This flat divider splits a server's fan stream. It carries three removable ducts above and three film channels below. Datum: front edge x 0, centreline y 0, top z 0 (mm). In parentheses: outer ducts.

- Rests on two brackets in front and, through the film channels' walls, on the board; the closed lid keeps its pegs in the brackets' slots. Slots 6 × 8.5 across, centres x 9.75, y ±143.
- Ducts at y 0 (±102) slide forward to seat. From each duct's centre: foot edges ±35.5 (±48.5), tabs 4.5 wider. Front tabs 2 high from x 42.5 (18.5); rear tabs 4 high from x 80 (77).
- Duct barbs 3 × 3 × 1.8 deep, rear faces x 117 (114), at ±35 (±48). A fingertip must reach under lift bars at x 114.5 (111.5).
- Duct walls 2 thick, outer faces ±34 (±47) from each duct's centre.
- Outer ducts' feet rise forward at 30° from x 16.5 to the mouths at x 4, where baffles reach 58 to each side of the duct's centre.
- Film holes Ø3 at (65, 0), (75, 133.5), (85, −133.5); slots 4 wide at x 135. Outermost film walls' outer faces y ±157.
- Cover 320 wide to x 153, 234 wide to x 171.
- Air lift 16 N; 85 °C, V-0, see-through; 10,000 yearly.

Seeing the board, V-0 and 85 °C point to clear polycarbonate. So many small features at this volume point to injection moulding, with an even 2 mm wall.

Keepers hold the ducts' tabs with 0.2 mm of play under their roofs and 0.3 mm at the side. Each keeper stands over a window, so the core forms its underside and no slide is needed. The rear keepers have a 2 mm end wall that stops the duct; the front ones are open-ended.

Barb windows are 4 × 5 mm, leaving 0.4 mm behind the barb. Dishes 0.8 mm deep let a fingertip under the lift bars. Low ribs inside the ducts' feet keep a squeezed duct from slipping out of its keepers. Gussets fill the wedge under the outer ducts' rising feet.

Underneath, cross-shaped pegs 5.5 × 8 mm fit the slots with 0.25 mm a side and have tapered tips. The film pins are 2.5 mm in front and 3.5 mm behind, so no channel goes on backwards. The front edge is rounded to part the air.

The model, in FreeCAD:

```python
"""Carrier plate."""

import FreeCAD as App
import Part
from FreeCAD import Vector
from math import hypot, radians, tan

WALL = 2
DRAFT = 1.5
RIB, RIB_DRAFT = 1.5, 1
SHUT_DRAFT = 3  # where the mould's steel shuts on steel
ROOT_R = 0.5
PLAY, ROOF_PLAY = 0.3, 0.2  # beside a tab, and under a keeper's roof
PLATE_L, TONGUE_L = 153, 173.5
PLATE_W, TONGUE_W, PLATE_R = 320, 244, 3
KEEPER_L, LUG_L, KEEPER_R = 11.5, 4.5, 0.8
KEEPER_BACK = 17  # from a hood's outlet to the closed end of its tall keepers
LOCATOR_X, LOCATOR_L, LOCATOR_H = 141, 11, 2.2
GUIDE_W, GUIDE_H = 1.2, 2
PEG_X, PEG_L, PEG_H = 7, 5.5, 7
PEG_Y, PEG_W, PEG_LEAD = 143, 8, 3  # for slots of 6 x 8.5 in the fan cage's brackets, the chassis maker's own size
DISH_D, DISH_DEPTH = 24, 0.8
PIN_D, PIN_H, REAR_PIN_X = (2.5, 3.5), 1.6, 135  # a thin pin in front and a thick one behind
SIDE_HALF, CENTRE_HALF, SIDE_HOOD_Y = 47, 34, 102
SIDE_HOOD = dict(half=SIDE_HALF, mouth=4, outlet=92, lug=18.5, ramp=16.5)
CENTRE_HOOD = dict(half=CENTRE_HALF, outlet=95, lug=42.5)
HOODS = [(SIDE_HOOD, SIDE_HOOD_Y), (CENTRE_HOOD, 0), (SIDE_HOOD, -SIDE_HOOD_Y)]
RAMP_SLOPE = tan(radians(30))
RAIL_H = 4
RAIL_SLOPE = tan(radians(15))
FINGER_L = 27
PAD_L = 7.5
FLANGE_W = 1.5
TAB_W = 4.5
FINGER_W = 6
BARB_AT = 22
BARB_L = 3
BARB_W = 3
LATCH_PLAY = 0.4
SIDE_BAFFLE_Y = PLATE_W / 2 - SIDE_HOOD_Y
BANK_W, CENTRE_W, CPU_W = 38, 74, 82  # straight lanes for four and eight JEDEC DIMMs of 133.35 x 31.25 at 9.4 pitch, and for heat sinks 78 wide
BANK_Y = CENTRE_W / 2 + CPU_W + BANK_W / 2
FILM_PLAY = 0.5
CENTRE_CHANNEL = dict(y=0, pin_x=65, pin_y=0)
NEAR_CHANNEL = dict(y=BANK_Y, pin_x=75, pin_y=-4.5)
FAR_CHANNEL = dict(y=-BANK_Y, pin_x=85, pin_y=4.5)
SIDES = (1, -1)


def drafted_block(length, width, height, angle):
    """A block from x = 0 that narrows upward, with this length and width at z = 0; a negative height hangs below."""
    bottom, top = min(height, 0), max(height, 0)
    low, high = bottom * tan(radians(angle)), top * tan(radians(angle))
    block = Part.makeWedge(
        low, bottom, low - width / 2, high - width / 2, high,
        length - low, top, width / 2 - low, width / 2 - high, length - high,
    )
    return block.rotated(Vector(0, 0, 0), Vector(1, 0, 0), 90)


def cross_prism(points, half_width):
    """A prism along y, to this distance each way, from its corners in x and z."""
    corners = [Vector(x, -half_width, z) for x, z in points]
    return Part.Face(Part.makePolygon(corners + corners[:1])).extrude(Vector(0, 2 * half_width, 0))


def top_edges(shape):
    """The edges around the top face."""
    top = shape.BoundBox.ZMax
    return [edge for edge in shape.Edges if edge.CenterOfMass.z > top - 0.1]


def upright_edges(shape):
    """The edges parallel to z."""
    return [edge for edge in shape.Edges if abs(edge.tangentAt(edge.FirstParameter).z) > 0.99]


def keeper_places():
    """For each keeper: the x of its front end, its length, the height of what it holds, the y of its hood's flange edge, and its side."""
    for hood, y in HOODS:
        for side in SIDES:
            edge = y + side * (hood["half"] + FLANGE_W)
            yield hood["outlet"] - KEEPER_BACK, KEEPER_L, RAIL_H, edge, side
            yield hood["lug"], LUG_L, WALL, edge, side


def keeper_pockets():
    """The room under each keeper's roof, which runs down through the plate as a window. A tall keeper has an end wall as the stop, and a chamfered mouth."""
    width = TAB_W + 2 * PLAY
    ramp = cross_prism([(0, 0), (2 * WALL, 0), (2 * WALL, 2 * WALL * RAIL_SLOPE)], width)
    mouth = drafted_block(WALL, width, WALL, SHUT_DRAFT).common(ramp)
    for x, length, held, edge, side in keeper_places():
        front, back, roof, y = x + (WALL if held == RAIL_H else -ROOT_R), x + length + ROOT_R, held + ROOF_PLAY, edge + side * TAB_W / 2
        pocket = drafted_block(back - front, width, -roof - WALL, SHUT_DRAFT)
        if held == RAIL_H:
            pocket = pocket.fuse(mouth.translated(Vector(back - WALL - front, 0, 0))).removeSplitter()
        yield pocket.translated(Vector(front, y, roof))


def peg():
    """A cross of two blades that hangs from z = 0, tapered across the air as a lead-in."""
    part = drafted_block(PEG_L, RIB, PEG_H, RIB_DRAFT)
    part = part.makeFillet(1, [edge for edge in top_edges(part) if abs(edge.CenterOfMass.x - PEG_L / 2) > RIB])
    blade = drafted_block(RIB, PEG_W, PEG_H, RIB_DRAFT)
    blade = blade.makeChamfer(PEG_LEAD, [edge for edge in top_edges(blade) if abs(edge.CenterOfMass.y) > RIB])
    part = part.fuse(blade.translated(Vector((PEG_L - RIB) / 2, 0, 0))).removeSplitter()
    return part.rotated(Vector(0, 0, 0), Vector(1, 0, 0), 180)


half = [(0, PLATE_W / 2), (PLATE_L, PLATE_W / 2), (PLATE_L, TONGUE_W / 2), (TONGUE_L, TONGUE_W / 2)]
outline = [Vector(x, y, 0) for x, y in [(x, -y) for x, y in half] + half[::-1]]
plate = Part.Face(Part.makePolygon(outline + outline[:1])).extrude(Vector(0, 0, -WALL))
plate = plate.makeFillet(PLATE_R, upright_edges(plate))

# Round lip toward the fans
lip_top, lip_bottom = Vector(WALL / 2, -PLATE_W, 0), Vector(WALL / 2, -PLATE_W, -WALL)
lip = Part.Wire([
    Part.Arc(lip_top, Vector(0, -PLATE_W, -WALL / 2), lip_bottom).toShape(),
    Part.makeLine(lip_bottom, Vector(2 * TONGUE_L, -PLATE_W, -WALL)),
    Part.makeLine(Vector(2 * TONGUE_L, -PLATE_W, -WALL), Vector(2 * TONGUE_L, -PLATE_W, 0)),
    Part.makeLine(Vector(2 * TONGUE_L, -PLATE_W, 0), lip_top),
])
plate = plate.common(Part.Face(lip).extrude(Vector(0, 2 * PLATE_W, 0)))

# Keepers
features = []
width = TAB_W + WALL - ROOT_R
for x, length, held, edge, side in keeper_places():
    keeper = drafted_block(length, width, held + ROOF_PLAY + WALL, DRAFT)
    keeper = keeper.makeFillet(KEEPER_R, top_edges(keeper))
    features.append(keeper.translated(Vector(x, edge + side * (PLAY + ROOT_R + width / 2), 0)))

# Gussets that close the side hoods' walls under their sloping feet, and sills that close their baffles
run = SIDE_HOOD["ramp"] - SIDE_HOOD["mouth"]
sill = SIDE_BAFFLE_Y - SIDE_HALF
foot = run - PLAY * hypot(1, 1 / RAMP_SLOPE)
slope = cross_prism([(foot, 0), (-foot, 0), (-foot, 2 * foot * RAMP_SLOPE)], sill)
gusset = drafted_block(run, RIB, run, RIB_DRAFT).common(slope)
baffle_sill = drafted_block(RIB, sill, run, RIB_DRAFT).common(slope)
for hood_y in (SIDE_HOOD_Y, -SIDE_HOOD_Y):
    for side in SIDES:
        wall_y = hood_y + side * (SIDE_HALF - WALL / 2)
        features.append(gusset.translated(Vector(SIDE_HOOD["mouth"], wall_y, 0)))
        features.append(baffle_sill.translated(Vector(SIDE_HOOD["mouth"], wall_y + side * sill / 2, 0)))

# Guides inside the hoods' feet keep the tabs under the keepers when a hood is squeezed
for hood, y in HOODS:
    guide = drafted_block(hood["outlet"] - hood["lug"] - ROOT_R, GUIDE_W, GUIDE_H, RIB_DRAFT)
    for side in SIDES:
        features.append(
            guide.translated(Vector(hood["lug"], y + side * (hood["half"] - WALL - PLAY - ROOT_R - GUIDE_W / 2), 0))
        )

# Pegs that seat the shroud in the fan cage's brackets, and only this way round
for side in SIDES:
    features.append(peg().translated(Vector(PEG_X, side * PEG_Y, -WALL)))

plate = plate.multiFuse(features).removeSplitter()

faces = sorted(plate.Faces, key=lambda face: face.Area)[-2:]
roots = [edge for face in faces for root in face.Wires if not root.isSame(face.OuterWire) for edge in root.Edges]
plate = plate.makeFillet(ROOT_R, roots)

for pocket in keeper_pockets():
    plate = plate.cut(pocket)

# Windows for the fingers' barbs
window = Part.makeBox(BARB_L + 1, BARB_W + 2, WALL, Vector(-(BARB_L + 1) / 2, -(BARB_W + 2) / 2, -WALL))
window = window.makeFillet(ROOT_R, upright_edges(window))
for hood, y in HOODS:
    for side in SIDES:
        plate = plate.cut(window.translated(Vector(
            hood["outlet"] + BARB_AT + LATCH_PLAY - (BARB_L + 1) / 2,
            y + side * (hood["half"] - WALL + FINGER_W / 2),
            0,
        )))

# Dishes that lead a finger tip under the hoods' bars
radius = DISH_D ** 2 / (8 * DISH_DEPTH) + DISH_DEPTH / 2
for hood, y in HOODS:
    centre = Vector(hood["outlet"] + FINGER_L - PAD_L, y, radius - DISH_DEPTH)
    plate = plate.cut(Part.makeSphere(radius, centre, Vector(0, 0, 1), -90, -75, 360))

# Rounded locators beside the outer film walls
for side in SIDES:
    y = side * (BANK_Y + BANK_W / 2 + FILM_PLAY + RIB / 2) - RIB / 2
    start, end = Vector(LOCATOR_X, y, -WALL), Vector(LOCATOR_X + LOCATOR_L, y, -WALL)
    arc = Part.Arc(start, Vector(LOCATOR_X + LOCATOR_L / 2, y, -WALL - LOCATOR_H), end)
    locator = Part.Face(Part.Wire([arc.toShape(), Part.makeLine(end, start)]))
    plate = plate.fuse(locator.extrude(Vector(0, RIB, 0)))

# Pins that locate the channels
for channel in (CENTRE_CHANNEL, NEAR_CHANNEL, FAR_CHANNEL):
    for x, d in zip((channel["pin_x"], REAR_PIN_X), PIN_D):
        pin = Part.makeCone(
            d / 2, d / 2 - 0.1, PIN_H,
            Vector(x, channel["y"] + channel["pin_y"], -WALL),
            Vector(0, 0, -1),
        )
        plate = plate.fuse(pin)

result = plate
Part.show(result)
```
